- Eight ceramic resistor tubes lie side by side between two upright frames, which stand on insulating standoffs. Design the frame; both ends should use one part. 300 a year.
- Datum: middle of the face toward the tubes, at standoff-top level.
- Rods: eight at 80 mm pitch, 65 mm up, each in an 11 mm bush. A 36 mm mica-faced ceramic seat presses from inside and a 24 mm flange or 22.5 mm springs from outside, with 640 N.
- Standoffs: M8 threads at x = ±200, 36 mm outward. The distance between frames varies with the ceramics.
- Front frame only: M5 points 29 mm outward, at x = 0, ±100 and ±300, for a tie and cable clips.
- Live links hang down to standoff level 48 to 62 mm inward, up to 900 V from the frame.
- Room for 90 mm of air to earth: 624 mm long, 79 mm outward.
- Weight: 25 kg on two frames, doubled for lifting: 245 N each.

Eight rods at 640 N sound like a heavy load, but each squeezes the frame between a seat and a flange or spring on the same axis. The clamping force goes straight through the sheet and doesn't bend it. Galvanised sheet of 2 mm, laser cut and bent, is therefore enough.

The frame is a channel 620 mm long and 130 mm high, with a 60 mm foot and an 18 mm lip that stiffens the upper edge. Its length leaves 30 mm beyond the outer rods and stays inside the 624 mm.

Both flanges turn outward. A 60 mm foot turned inward would run into the live links, which start at 48 mm.

The rod holes are 11.5 mm, so the bushes can slide as the rods grow with heat. The foot's slots, 15 x 10 mm, lie along the rods and let an M8 bolt shift 3.5 mm either way, to follow the length of the ceramics.

The five M5 holes are cut in both frames, though only the front one uses them. That keeps it one part.

The part in OpenSCAD (millimetres):

```openscad
// Bank frame, lying on its face toward the tubes: y is up and z outward.
// The origin is at the height of the rods, 65 mm above the standoff tops.

$fn = 96;

SHEET = 2;  // every bend has an inside radius of one thickness
KNEE = 2 * SHEET;
M5_HOLE = 5.5;
M8_WIDE = 10;
TUBES = 8;
TUBE_PITCH = 80;
BUSH_HOLE = 11.5;
FRAME_L = 620;
FRAME_H = 130;
FRAME_FOOT = 60;
FRAME_LIP = 18;
FRAME_BOLT = 36;
FRAME_SLOT = 15;
CLIPS = 4;
CLIP_PITCH = 200;
CLIP_AT = 29;
POST_SPAN = 400;
eps = 0.1;

// Places children in a centred row along x.
module row(count, pitch)
    for (i = [0 : count - 1])
        translate([(i - (count - 1) / 2) * pitch, 0])
            children();

// Section of a bend and its flange, with the base from the middle out;
// the outer face stands at `reach`.
module flange(reach, height, t = SHEET) {
    step = 360 / $fn;
    function arc_point(r, a) = [reach - 2 * t + r * cos(a), 2 * t + r * sin(a)];
    polygon(concat(
        [[0, 0]],
        [for (a = [-90 : step : 0]) arc_point(2 * t, a)],
        [[reach, height], [reach - t, height]],
        [for (a = [0 : -step : -90]) arc_point(t, a)],
        [[0, t]]
    ));
}

module section() {
    translate([-FRAME_H / 2 + KNEE, 0])
        square([FRAME_H - 2 * KNEE, SHEET]);
    flange(FRAME_H / 2, FRAME_LIP);
    mirror([1, 0])
        flange(FRAME_H / 2, FRAME_FOOT);
}

module upright_slot(length, width)
    hull()
        for (s = [-1, 1])
            translate([0, s * (length - width) / 2])
                circle(d = width);

module frame()
    difference() {
        rotate([90, 0, 90])
            linear_extrude(FRAME_L, center = true)
                section();

        translate([0, 0, -eps])
            linear_extrude(SHEET + 2 * eps)
                row(TUBES, TUBE_PITCH)
                    circle(d = BUSH_HOLE);

        // holes in the foot
        rotate([90, 0, 0])
            linear_extrude(FRAME_H) {
                translate([0, FRAME_BOLT])
                    row(2, POST_SPAN)
                        upright_slot(FRAME_SLOT, M8_WIDE);
                translate([0, CLIP_AT]) {
                    circle(d = M5_HOLE);  // for the frame tie
                    row(CLIPS, CLIP_PITCH)
                        circle(d = M5_HOLE);
                }
            }
    }

frame();
```
